- Mounts a small power board on the flat plastic spine of a running robot, and insulates it.
- The board's main area is 27 × 18 mm. Solder joints and plastic pegs stick out up to 1.6 mm below it, within a field 18 mm long and 10.5 mm wide round its centre.
- The spine is 20 mm wide here.
- A tongue of the board runs on forward over a block 3 mm high, which starts 0.5 mm ahead of the main area. The two must not touch.
- Plugs are pulled off upward by hand with about 10 N, and the robot lands hard many times a day.
- Five a year. No screw holes are available in the board.

With no screw holes, the board has to be stuck down, and the joints under it need free height. Double-sided foam tape does both and takes some of the shock out of landings.

Thickness follows from the block under the tongue: 4 mm leaves 1 mm over its 3 mm. It also leaves 2.4 mm under the solder joints.

The pad is a frame of the board's own 27 × 18 mm outline, with a 20 × 11.5 mm opening round the joints. If foam lay under them, their points would press into it and tilt the board. The rims left are 3.5 and 3.25 mm wide, 256 mm² in all, so a 10 N pull on a plug gives 0.04 MPa on average. The outer plugs stand 7 mm from the pad's centre lengthwise and 2 mm across, and this lever raises it to 0.1 MPa at the nearest corner. Corners have a 1 mm radius. The laser cuts opening and outline together, without a die.

CAD program (build123d, mm):

```python
"""Board pad."""

from build123d import *

BOARD_L = 27
BOARD_W = 18
BOARD_R = 1
FOAM_T, FOAM_SLOT = 4, (20, 11.5)  # the foam keeps the board's tongue clear of the block under it

with BuildPart() as pad:
    with BuildSketch():
        RectangleRounded(BOARD_L, BOARD_W, BOARD_R)
        RectangleRounded(*FOAM_SLOT, BOARD_R, mode=Mode.SUBTRACT)  # room for the solder joints
    extrude(amount=FOAM_T)

result = pad.part
```
